This upright edges the left of a wardrobe's centre opening, dresses the front edge of the case's side board, and carries a cupboard door of about 2 kg; 150 are needed a year, for heated bedrooms. With distances out from the centreline, back from the door faces and up from the floor, the opening ends at 377 mm, the side board fills 386 to 404 mm from 39 mm back, and the next case, which may come 1.9 mm nearer, has its post from 405.5 mm; plinth and moulding leave 60 to 1,825 mm of height. Two rails, 25 mm high with upper faces at 480 and 645 mm, end 381.8 mm out, and two hinges at 143 and 372 mm up each have three 3 x 25 screws through 2 mm leaves, 8 mm back at 25 mm above and below centre, and 26 mm back at centre.

The piece is seen, slender and full of edge screws, so it is solid mahogany, sawn to 26 x 45 x 1,765 mm with the grain upright, then routed.

A rebate 6 mm deep fits over the side board's front edge and leaves a 9 mm lip along its inner face. That locates the stile, hides the plywood and adds glue area. The outer edge stops at 403 mm, 1 mm inside the board's outer face. With the neighbour's post at 405.5 mm there is 2.5 mm between them, and 0.6 mm still remains when thin boards bring the cases closer.

The rails enter housings 5 mm deep and 25.2 mm high, cut right through from front to back so that the rails slide in from the front. Hinge pilots are 2.1 mm in diameter and 24 mm deep, which gives the screws their full 23 mm and stops 2 mm before the outer edge.

CAD program (OpenSCAD, mm):

```openscad
// Left stile, drawn right-handed and mirrored at the end.
//
// x = 0 lies 402 mm left of the wardrobe's centreline, y = 0 at the door faces and z = 0 at the floor.

$fn = 96;

CENTRE_BAY = 754;
PLY = 18;
FIT = 0.2;
PANEL_PLAY = 1;
PLINTH = 60;
MID_DECK = 480;
LEDGE = 645;
TOP = 1850;
GAP = 3;
// over this stile and the next case's post; the flat shows beside that post's half-round bead
INNER_POST = 50;
POST_FLAT = 5;
POST_BACK = 45;
POST_GROOVE = 6;
POST_LIP = 9;
RAIL = 25;
POST_X = CENTRE_BAY / 2;
INNER_NOSE = INNER_POST / 2 - POST_FLAT;
WALL_X = POST_X + POST_LIP;
SPLIT_X = WALL_X + PLY;
UPRIGHT_Y = POST_BACK - POST_GROOVE;
POST_TOP = TOP - RAIL;
CUPBOARD_BOTTOM = PLINTH + GAP;
CUPBOARD_TOP = MID_DECK - RAIL - GAP;
HINGE_INSET = 80;
HINGE_LEAF = 2;
PILOT = 2.1;
SCREW_LENGTH = 25;
FRAME_HOLES = [[8, -25], [8, 25], [26, 0]];  // two stand close to the knuckle

INNER_POST_X = POST_X + INNER_POST / 2;
POST_SPLIT = SPLIT_X - INNER_POST_X;
STILE_EDGE = POST_SPLIT - PANEL_PLAY;

eps = 0.01;

// A box between pairs of coordinates.
module block(x, y, z) {
    translate([x[0], y[0], z[0]])
        cube([x[1] - x[0], y[1] - y[0], z[1] - z[0]]);
}

function housed(middle, size) = [middle - (size + FIT) / 2, middle + (size + FIT) / 2];

module stile() {
    difference() {
        block([-INNER_POST / 2, STILE_EDGE], [0, POST_BACK], [PLINTH, POST_TOP]);
        block([POST_SPLIT - PLY, POST_SPLIT], [UPRIGHT_Y, POST_BACK + eps], [0, TOP]);

        for (level = [MID_DECK, LEDGE])
            block([-2 * INNER_NOSE, -INNER_NOSE], [-POST_BACK, POST_BACK + eps], housed(level - RAIL / 2, RAIL));
    }
}

hinges = [CUPBOARD_BOTTOM + HINGE_INSET, CUPBOARD_TOP - HINGE_INSET];

module pilots() {
    for (hinge = hinges, hole = FRAME_HOLES)
        translate([-INNER_POST / 2 - eps, hole[0], hinge + hole[1]])
            rotate([0, 90, 0])
                cylinder(d = PILOT, h = SCREW_LENGTH - HINGE_LEAF + 1 + eps);
}

mirror([1, 0, 0])
    difference() {
        stile();
        pilots();
    }
```
